Chassis and face of a 12 V module, 100,000 a year. Millimetres from its lower left front corner: x right, y back, z up.

1. Lid, 54.5 x 40 outside, 322 long, 0.8 thick, laps over. Its front lip holds the face against a pull at x 2.5–16.2, down to z 37.3; beside it a notch, x 16.2–24.2, 1.6 deep, takes a tongue of the face. M2.5 screws: z 26, y 6 left, y 40/170/308 right; rear x 5.6, z 12.9. Front slots 5.6 x 1.4 at x 29.2/38.7/48.2, y 0.5.
2. Face: handle screws M2.5 at x 20.2, z 4.3/35.7, pulled at 120 N; inlet opening 27.2 x 19.5 at x 38.7, z 27.4, panel 1 thick; 3 mm lamps at x 4.4, z 7.5/12.6/17.7; 4.7 l/s out, no 12 mm finger in.
3. Fan 40 x 40 x 28: x 23.4, z 20, from y 64.4.
4. Standoffs (4.2 holes), x/y: 15.5/9, 44/46, 13.6/100.5, 46/100.5, 35.5/212, 7.5/256.5, 33/314. Earth stud 43/9.
5. Right wall: latch rivets y 41/49, z 8; catch y 6–17, z 15; lever through face, z<16, stop it at x 48.1; host tab x>53, y>310, z 3.4–8.

The inlet snaps into 1 mm sheet, so I fold the whole chassis from 1 mm galvanised DX51D. At this volume it comes from a progressive die. Floor, side walls and face are one blank, with reliefs at the corners, so a pull on the handle runs from the face through its bend into the floor. The face's upper edge would still lean forward, so three 5 mm tenons rise into the lid's slots.

The face has 16 vents of 6 mm square or a little less, about 530 mm², which a 12 mm finger can't enter. The fan is as tall as the case, so the floor has a window for it.

M2.5 threads need more than 1 mm of steel. Drawn collars make them 1.9 mm deep. An ear at the left rear takes the rear screw. The right wall is slotted for the catch and notched for the host's tab. Below z 16.2 the face stops at x 48.1 beside the latch, and that edge limits its travel. Five 0.15 mm dimples on the left wall touch the lid.

The model, in CadQuery:

```python
"""Base."""

import math
import cadquery as cq

W, L, H = 54.5, 322, 40
COVER_T = 0.8
BASE_T, BASE_R = 1, 0.8
PLAY = 0.1
BASE_BEND = BASE_T + BASE_R
BASE_X = COVER_T + PLAY  # outside of the base's left wall
INNER_L, INNER_R = BASE_X + BASE_T, W - BASE_X - BASE_T
BASE_L, BASE_H = L - 3, 38.8
CORNER = BASE_BEND + 0.5  # reliefs beside the front bend
TONGUE_W = 8
TENON_W = 5
TENON_PITCH = 9.5
GRILLE_Z = 8.6
EAR_X, EAR_Z, EAR_SCREW = 8.5, (9.3, 16.5), (5.6, 12.9)  # both left walls end in an ear, screwed together from the rear
DIMPLE, DIMPLE_Z, DIMPLE_Y = (3, 0.15), 8, range(60, 300, 50)  # contacts on the base's left wall, which the cover's side presses on
BAY_KEY = (L - 12, 3, GRILLE_Z - 0.3)  # start, bottom and top of a notch in the right side: upside down, the unit meets the bay's tab 12 short
CASE_SCREW_Z, LEFT_SCREW_Y = 26, [6]
RIGHT_SCREW_Y = [40, 170, 308]
SINK_HEAD, SINK_HOLE = 3.8, 2.7  # countersinks for M2.5 small heads and rivets
COLLAR_D, COLLAR_H = 2.5, 0.9  # tapped M2.5
VENT, VENT_PITCH, VENT_MID_Z, VENT_R = 6, (7.5, 7.2), 19.6, 0.5
HANDLE_X, HANDLE_Z = 20.2, (4.3, 35.7)
VENT_ROWS = {-2: (3, 4), -1: range(5), 0: (1, 2, 3), 1: (0, 1), 2: (0, 1), 3: (0, 1)}  # columns, counted from the handle
VENT_LEFT, VENT_NARROW = 2.8, 4.8  # the first column and the two vents beside the inlet are narrower
VENT_LOW = 2.9  # the lowest row stays a thickness off the bend
LAMP_X = 4.4
LAMP_Z = 12.6
LAMP_PITCH = 5.08
LAMP_HOLE = 3.5
INLET_X, INLET_Z = 38.7, 27.4
INLET_CUT = (27.2, 19.5)
LEAF_T = 0.8
LEAF_Z = (2.7, 13.3)
LEAF_ROOT = 38
RIVET_Y = (41, 49)
LEAF_MID = sum(LEAF_Z) / 2
FLARE_Y = 4
FLARE = 16
CATCH_Y = (6, 17)
PRESS = 7  # degrees that the leaf bends until it meets the panel
SLOT_X = round(INNER_R - LEAF_T + (FLARE_Y - BASE_T) * math.tan(math.radians(FLARE)) - (LEAF_ROOT - BASE_T) * math.tan(math.radians(PRESS)), 1)
SLOT_Z = 16.2
CATCH_SLOT = (CATCH_Y[1] + 1.5, LEAF_Z[1] - 0.3, SLOT_Z - 0.5)  # its end, bottom and top
FLARE_ROOM = FLARE_Y + 0.5  # below the slot's top, the right wall begins here
FAN = 40
FAN_T = 28
FAN_X, FAN_Y = 23.4, 64.4
FAN_WINDOW, FAN_CRADLE = (FAN + 0.4, FAN_T + 0.6), FAN - 1  # the fan touches neither window
FILTER_SCREWS = [(15.5, 9), (44, 46)]
LUG_SCREWS, INNER_SCREWS = [(13.6, 100.5), (46, 100.5)], [(35.5, 212), (7.5, 256.5), (33, 314)]
MAIN_SCREWS = LUG_SCREWS + INNER_SCREWS
STANDOFF_D = 4.2
STUD_D = 3
STUD_AT = (43, 9)
FRONT = "XZ"  # sketches in x and z; a negative amount goes into the case


def span(x0, y0, x1, y1):
    return [(x0, y0), (x1, y0), (x1, y1), (x0, y1)]


def block(x, y, z):
    """A box between two values on each axis."""
    return cq.Workplane("XY", origin=(x[0], y[0], z[0])).box(x[1] - x[0], y[1] - y[0], z[1] - z[0], centered=False)


def bent(outer, inner, edges):
    """The sheet between two blocks, bent at the selected edges."""
    return outer.edges(edges).fillet(BASE_BEND).cut(inner.edges(edges).fillet(BASE_R))


def vents():
    """The corners of each square vent, in x and z."""
    for column, rows in VENT_ROWS.items():
        for row in rows:
            x, z = HANDLE_X + column * VENT_PITCH[0] - VENT / 2, VENT_MID_Z + (row - 2) * VENT_PITCH[1] - VENT / 2
            corners = span(max(x, VENT_LEFT), max(z, VENT_LOW), x + (VENT_NARROW if column == 0 and row > 1 else VENT), z + VENT)
            if (column, row) == (-1, 4):  # one corner gives way to the handle's foot
                corners[2:3] = [(x + VENT, z + VENT - 2), (x + VENT - 2, z + VENT)]
            yield corners


def wall_places(left, right, inset, z):
    """Places on the side walls, with z pointing out of the case."""
    return [cq.Workplane("ZY", origin=(inset, y, z)) for y in left] + [cq.Workplane("YZ", origin=(W - inset, y, z)) for y in right]


def add_collar(part, place):
    """A tapped collar that reaches into the case."""
    collar = place.circle((COLLAR_D + BASE_T) / 2).extrude(-(BASE_T + COLLAR_H))
    return part.union(collar).copyWorkplane(place).hole(COLLAR_D, BASE_T + COLLAR_H)


TENONS = [INLET_X + k * TENON_PITCH for k in (-1, 0, 1)]
LAMP_PLACES = [(LAMP_X, LAMP_Z + k * LAMP_PITCH) for k in (-1, 0, 1)]
EAR_AT = cq.Workplane("ZX", origin=(EAR_SCREW[0], L - COVER_T, EAR_SCREW[1]))

base = bent(
    block((BASE_X, W - BASE_X), (BASE_BEND, BASE_L), (0, BASE_H)),
    block((INNER_L, INNER_R), (BASE_BEND, BASE_L), (BASE_T, BASE_H)),
    "|Y and <Z",
)
for x in ((0, BASE_X + CORNER), (W - BASE_X - CORNER, W)):
    base = base.cut(block(x, (0, CORNER), (0, CORNER)))
for x in ((BASE_X, INNER_L), (INNER_R, W - BASE_X)):  # the walls' noses back the panel up
    base = base.union(block(x, (BASE_T + PLAY, CORNER), (CORNER, BASE_H)))
base = base.cut(block((W - BASE_X - CORNER, W), (0, FLARE_ROOM), (0, CATCH_SLOT[2])))

# front panel
panel = bent(
    block((BASE_X + CORNER, SLOT_X), (0, CORNER), (0, BASE_H)),
    block((BASE_X + CORNER, SLOT_X), (BASE_T, CORNER), (BASE_T, BASE_H)),
    "|X and <Y and <Z",
)
base = (
    base.union(panel)
    .union(block((BASE_X, SLOT_X), (0, BASE_T), (CORNER, BASE_H)))
    .union(block((SLOT_X, W - BASE_X), (0, BASE_T), (SLOT_Z, BASE_H)))
    .cut(block((SLOT_X, W - BASE_X - CORNER), (0, CORNER), (0, CORNER)))
    .union(block((HANDLE_X - TONGUE_W / 2 + 0.3, HANDLE_X + TONGUE_W / 2 - 0.3), (0, BASE_T), (BASE_H, H)))
)
for x in TENONS:
    base = base.union(block((x - TENON_W / 2, x + TENON_W / 2), (0, BASE_T), (BASE_H, H)))
openings = cq.Workplane(FRONT)
for corners in vents():
    openings = openings.polyline(corners).close()
openings = openings.moveTo(INLET_X, INLET_Z).rect(*INLET_CUT).extrude(-BASE_T).edges("|Y").fillet(VENT_R)
lamps = cq.Workplane(FRONT).pushPoints(LAMP_PLACES).circle(LAMP_HOLE / 2).extrude(-BASE_T)
handle_holes = cq.Workplane(FRONT).pushPoints([(HANDLE_X, z) for z in HANDLE_Z]).circle(SINK_HOLE / 2).extrude(-BASE_T)
base = base.cut(openings).cut(lamps).cut(handle_holes)

# floor
cradle = (
    cq.Workplane("XY", origin=(FAN_X, FAN_Y + FAN_T / 2, 0))
    .rect(FAN_CRADLE, FAN_WINDOW[1])
    .extrude(BASE_T)
    .edges("|Z")
    .fillet(VENT_R)
)
standoffs = cq.Workplane("XY").pushPoints(FILTER_SCREWS + MAIN_SCREWS).circle(STANDOFF_D / 2).extrude(BASE_T)
stud = cq.Workplane("XY").moveTo(*STUD_AT).circle(STUD_D / 2).extrude(BASE_T)
base = base.cut(cradle).cut(standoffs).cut(stud)

# walls: the catch's slot, the rivets' countersinks and the tapped collars
base = base.cut(block((INNER_R, W), (BASE_T + PLAY, CATCH_SLOT[0]), CATCH_SLOT[1:]))
for place in wall_places([], RIVET_Y, BASE_X, LEAF_MID):
    base = base.copyWorkplane(place).cskHole(SINK_HOLE, SINK_HEAD, 90, BASE_T)
for place in wall_places(LEFT_SCREW_Y, RIGHT_SCREW_Y, BASE_X, CASE_SCREW_Z):
    base = add_collar(base, place)

# contacts, key notch and rear ear
for place in wall_places(DIMPLE_Y, [], BASE_X, DIMPLE_Z):
    base = base.union(place.circle(DIMPLE[0] / 2).extrude(DIMPLE[1]))
for place in wall_places(DIMPLE_Y, [], INNER_L, DIMPLE_Z):
    base = base.cut(place.circle(DIMPLE[0] / 2).extrude(DIMPLE[1]))
base = base.cut(block((INNER_R, W), (BAY_KEY[0], L), BAY_KEY[1:]))
ear = bent(
    block((BASE_X, EAR_X), (BASE_L, L - COVER_T), EAR_Z),
    block((INNER_L, EAR_X), (BASE_L, L - COVER_T - BASE_T), EAR_Z),
    "|Z and <X and >Y",
)
base = add_collar(base.union(ear), EAR_AT)

result = base
```
